Inside each half of a drone's tailplane, a rear spar carries the elevator's hinges and fixes the half to the fuselage.
- Its inner end lies flat on the rear face of a 16 mm frame. M6 screws come through the frame 52 and 104 mm from the centre line.
- It passes a slot 24 mm high in the fuselage skin, about 175 mm out.
- From 132 mm out it must run parallel to the hinge line, swept 25 degrees, with its rear face 50 mm ahead of that line.
- Three hinge blocks stand behind it, 51, 81 and 512 mm along the swept part. Each has two M4 threads, 10 mm apart.
- Bonded skins leave a clear height of 28 mm near the root and 22 at the tip, 612 mm out.
- The elevator's link pulls up or down with 1.77 kN on the hinge line, 28 mm inboard of the inner block's middle.
- 80 a year, in salt air.

A single bent strip can be both tongue and spar here. I laser cut it from 12 mm 7075-T6 and bend it 25 degrees on a 120 mm radius, ten times its thickness, which stretches the outer face by 4.8%. Six times would stretch it by 7.7%, about all that this alloy surely gives, and even at 8 mm handbooks ask for eight to nine times.

The tongue is 22 mm high, to pass the slot. Beyond the fuselage the strip widens to the full height between the skins, so they bond to both its edges. The link's pull, 28 mm outside the outer screw, is 50 N m. Through the M6 hole that makes about 53 MPa, against a yield of 503. The twist is worse. The skins pass it on to the front spar, but they reach the strip's edges only 90 mm along the swept part, and both inner hinge blocks stand on the bare 22 x 12 mm before that. The pull alone, 56 mm behind the strip's middle, is 99 N m and makes 130 MPa of shear, where the alloy yields at about 290. And since the link overhangs, the inner block can take 3.4 kN: 190 N m, or 250 MPa between the blocks. In a strip of 8 mm that would be 500, so it is 12 mm thick.

At this thickness its rear face turns 141 mm out, not at the 132 asked for. Only a strip of 8 mm would turn there, so the lead engineer has to agree to the 141. The hinge blocks keep their places, so they stand 42, 72 and 502 mm along the swept part, and the bend ends 5 mm short of the inner one. The strip takes M6 x 30 screws from the frame. Its front face lies 4 mm further forward than that of an 8 mm strip, so I ask the designer of the tailplane's rib, which ends there, to make it 4.4 mm shorter.

M4 screws are too weak for the inner block. Its 3.4 kN, 50 mm behind the strip, is 170 N m, and tips the block over the strip's edge, 11 mm from the screws. That pulls each M4 with 7.7 kN, and a countersunk one of class 10.9 breaks at 7.3. So the strip has plain 5.5 mm holes at the two inner blocks, for M5 x 20 cap screws of class 10.9, good for 11.8 kN each. I ask the blocks' designer for M5 threads in these two, 10 mm deep. The wing and the fin use the same block with M4, so the tailplane's become a kind of their own. The tip block keeps its M4, 20 long.

The frame's screws thread straight into the plate, so nobody has to hold nuts inside the tail. The tip block's two M4 holes are countersunk from the front. No lightening holes: at this height they would be too small to matter. Salt air eats bare 7075, so the strip is anodised once it is bent and tapped; the skins' epoxy needs that too.

CAD program (CadQuery, mm):

```python
"""Tailplane rear spar."""

import math
import cadquery as cq

TAIL_FRAMES = ((4998, 5010), (5240, 5256))


class Panel:
    """A lifting surface in its own frame: x aft, y along the span from the centre line, z through its thickness."""

    def __init__(self, lead, trail, thick, wall, land, hinge, flap, reach, rear):
        self.lead = lead  # leading edge: station on the centre line, and its run aft for each mm of span
        self.trail = trail
        self.thick = thick  # of the hollow, as a share of its chord
        self.wall = wall
        self.land = land  # width of the bond at the trailing edge
        self.hinge = hinge  # station on the centre line, sweep
        self.flap = flap  # control surface: span at its root, length along the hinge, rake of its root edge
        self.reach = reach  # of its torque shaft, from that root to the lever
        self.rear = rear  # thickness of the spar that carries its hinges


class Spar:
    """A plate spar whose root is bent, or has a fitting, to lie on a frame."""

    def __init__(self, face, t, span, sweep, root, bolts):
        self.face = face  # station of the frame's rear face
        self.t = t
        self.span = span  # inner end, bend, where its tongue ends outside the fuselage, outer end
        self.sweep = sweep
        self.root = root  # height of its tongue
        self.bolts = bolts  # spans


TAILPLANE = Panel((4673, 1.07), (5400, 0.384), 0.083, 1.5, 6, (5257.5, 25), (195, 408, 25), 65, 12)
CREST, STRAIGHT = 0.36, 0.6  # the section: thickest place, and where its flat rear begins, as shares of the chord
TAILPLANE_TIP = (612, 640)
HINGE_OFF = 50
HINGE_L = 20
END_PLAY = 0.2
LEVER_T = 12
TAIL_BOLT = (8, 6)


def rear_spar(panel, face, inner, leaves, outer, root, bolts):
    """The spar that carries the hinges, parallel to their line."""
    station, sweep = panel.hinge
    bend = (face + panel.rear - station + HINGE_OFF / cos(sweep)) / tan(sweep)
    return Spar(face, panel.rear, (inner, bend, leaves, outer), sweep, root, bolts)


CLEAR = {3: 3.4, 4: 4.5, 5: 5.5, 6: 6.6, 8: 9, 10: 11, 12: 13, 16: 17.5}
SUNK_HEAD = {4: (8.96, 2.5), 5: (11.2, 3), 8: (17.92, 5)}  # ISO 10642


def sin(degrees):
    return math.sin(math.radians(degrees))


def cos(degrees):
    return math.cos(math.radians(degrees))


def tan(degrees):
    return math.tan(math.radians(degrees))


def spread(first, last, count):
    return [first + (last - first) * k / (count - 1) for k in range(count)]


def chord_ends(panel, y):
    """Nose and tail of the hollow."""
    return panel.lead[0] + panel.lead[1] * y + panel.wall * math.hypot(1, panel.lead[1]), panel.trail[0] + panel.trail[1] * y - panel.land


def hollow(panel, x, y):
    """Half the height of the hollow: an elliptic nose, a crown, and a flat rear."""
    nose, tail = chord_ends(panel, y)
    share = (x - nose) / (tail - nose)
    if share < CREST:
        form = math.sqrt(max(1 - (1 - share / CREST) ** 2, 0))
    else:
        form = 1 - 4 * (min(share, STRAIGHT) - CREST) ** 2
        form *= min((1 - share) / (1 - STRAIGHT), 1)
    return form * panel.thick / 2 * (tail - nose)


def along_spar(spar, run, aft=0):
    """In plan: that far from its knee along its swept rear face, and that far behind that face."""
    return spar.face + spar.t + run * sin(spar.sweep) + aft * cos(spar.sweep), spar.span[1] + run * cos(spar.sweep) - aft * sin(spar.sweep)


HINGE_FEET = (5, HINGE_L - 5)


def spar_height(panel, spar, run):
    """Half of it, that far from the knee: the spar is as high as the hollow of its panel."""
    return min(hollow(panel, *along_spar(spar, run, aft)) for aft in (0, -spar.t))


def spar_length(spar):
    """From its knee to its outer end."""
    return (spar.span[3] - spar.span[1] - spar.t * sin(spar.sweep)) / cos(spar.sweep) - 0.3


panel = TAILPLANE
spar = rear_spar(TAILPLANE, TAIL_FRAMES[1][1], 40, 200, TAILPLANE_TIP[0], 22, (52, 104))
bolt = TAIL_BOLT[1]

inner, knee, leaves, _ = spar.span
radius = 10 * spar.t  # 7075-T6 cracks in a tighter bend
lead = radius * tan(spar.sweep / 2)
first, last = (leaves - knee) / cos(spar.sweep), spar_length(spar)
along = (sin(spar.sweep), cos(spar.sweep), 0)
aft = (cos(spar.sweep), -sin(spar.sweep), 0)
fore = (-cos(spar.sweep), sin(spar.sweep), 0)

# the bent plate, in plan
plate = (
    cq.Workplane("XY")
    .moveTo(spar.face, inner)
    .lineTo(spar.face, knee - lead)
    .tangentArcPoint(along_spar(spar, lead, -spar.t), relative=False)
    .lineTo(*along_spar(spar, last, -spar.t))
    .lineTo(*along_spar(spar, last))
    .lineTo(*along_spar(spar, lead))
    .tangentArcPoint((spar.face + spar.t, knee - lead), relative=False)
    .lineTo(spar.face + spar.t, inner)
    .close()
    .extrude(50, both=True)
)

# its height, seen square to the swept part
edge = [(inner - knee - spar.t, spar.root / 2), (first, spar.root / 2)]
edge += [(run, spar_height(panel, spar, run)) for run in spread(first + 25, last, 13)]
outline = (
    cq.Workplane(cq.Plane((*along_spar(spar, 0), 0), along, aft))
    .polyline([*edge, *((s, -h) for s, h in reversed(edge))])
    .close()
    .extrude(100, both=True)
)

# hinge screws, along the hinge from the control surface's root
root_screws = [-1 - END_PLAY - z for z in HINGE_FEET] + [LEVER_T + 2 - panel.reach + z for z in HINGE_FEET]
tip_screws = [panel.flap[1] + 1 + END_PLAY + z for z in HINGE_FEET]
station, y = panel.hinge[0], panel.flap[0]
off = HINGE_OFF + spar.t
front = cq.Plane((station + y * tan(spar.sweep) + off * fore[0], y + off * fore[1], 0), along, fore)

result = (
    plate.intersect(outline)
    .copyWorkplane(cq.Workplane("YZ", origin=(spar.face, 0, 0)))
    .pushPoints([(y, 0) for y in spar.bolts])
    .circle(bolt / 2)
    .cutBlind(2 * spar.t)
    .copyWorkplane(cq.Workplane(front))
    .pushPoints([(s, 0) for s in root_screws])  # the two inner blocks take M5 cap screws
    .hole(CLEAR[5], 2 * spar.t)
    .copyWorkplane(cq.Workplane(front))
    .pushPoints([(s, 0) for s in tip_screws])
    .cskHole(CLEAR[4], SUNK_HEAD[4][0], 90, 2 * spar.t)
)
```
